- Swings the two hooks that hold one side of a 750 kg pallet stack. It turns 70 degrees and back in each cycle.
- Datum: the shaft's middle; distances along its axis.
- Bearings: two bronze bushes, 35 mm bore, in 15 mm plates at 157.5 mm either side.
- Hooks: 35 mm bore, 20 mm thick, at 300 mm either side.
- Between the bushes: a lever hub from 65.5 to 145.5 mm, and a 20 mm collar at -135.5 mm, both bored 35 mm.
- None of these may turn on the shaft.
- Each hook carries 1.84 kN down, up to 145 mm to one side of the axis. The hub holds both hooks' torque by a level push of 9.2 kN at 85 mm.
- The shaft is pushed in from one end, through all of them.
- Dusty, 5 to 35 °C; 40 a year.

Everything slides on from one end, so the shaft has a single diameter and no shoulders. I take quenched and tempered 42CrMo4 bar, cut to 640 mm and turned to 34.8 mm, which leaves 0.2 mm of play in the bushes. Both ends have 1 mm chamfers to enter the bores.

A hook hangs 142 mm outside its bush: 1.84 kN makes 262 N m. The push on the hub adds 472 N m at its inner end, together 540 N m and 130 MPa. A hook's torque, 267 N m, adds 32 MPa in shear.

Cross pins hold the parts: 10 mm in the hooks and the collar, and two of 12 mm in the hub. A hook's pin sees 98 MPa in shear, the hub's pins 68 MPa. Under load all these holes lie level. That is neutral for the hooks' pull but not for the push on the hub, so I don't use mild steel.

The part in build123d (millimetres):

```python
"""Finger shaft."""

from collections import namedtuple
from build123d import *

PALLET_L = 1200
STACK_PITCH = 1210  # front stack to rear stack
UNIT_PITCH = 1970
BAY = 1240  # to the rear wall, with one stack
REAR_ROOM = 140  # behind the rear wall
Unit = namedtuple("Unit", "name x stacks height pallets payload bay back mid")


def unit(name, x, stacks, height, pallets, payload):
    bay = BAY + (stacks - 1) * STACK_PITCH
    return Unit(name, x, stacks, height, pallets, payload, bay, bay + REAR_ROOM, (PALLET_L + (stacks - 1) * STACK_PITCH) / 2)


TALL = unit("tall", UNIT_PITCH, 1, 2950, 11, 750)
FINGER_T = 20
SHAFT_D = 35
SHAFT_CHAMFER = 1
FINGER_Y = 300
CHEEK_IN = 150
BUSH_FLANGE = (55, 4)
SHAFT_PLAY = 0.2
SIDE_PLAY = 0.5
HUB_PINS = (13, 36)
HUB_PIN = 12
FINGER_PIN = 10


def finger_places(u):
    return [PALLET_L / 2 + k * STACK_PITCH + y - u.mid for k in range(u.stacks) for y in (-FINGER_Y, FINGER_Y)]


def shaft_length(u):
    return 2 * (max(finger_places(u)) + FINGER_T)


def shaft_holes(u):
    hub_end = CHEEK_IN - BUSH_FLANGE[1] - SIDE_PLAY
    vane = FINGER_T / 2 - hub_end
    return [(y, FINGER_PIN) for y in (*finger_places(u), vane)] + [(hub_end - y, HUB_PIN) for y in HUB_PINS]


u = TALL

with BuildPart() as shaft:
    Cylinder((SHAFT_D - SHAFT_PLAY) / 2, shaft_length(u))
    chamfer(shaft.edges().filter_by(GeomType.CIRCLE), SHAFT_CHAMFER)
    for z, d in shaft_holes(u):
        with Locations(Location((0, 0, z), (0, 90, 0))):
            Cylinder(d / 2, SHAFT_D + 2, mode=Mode.SUBTRACT)

result = shaft.part
```
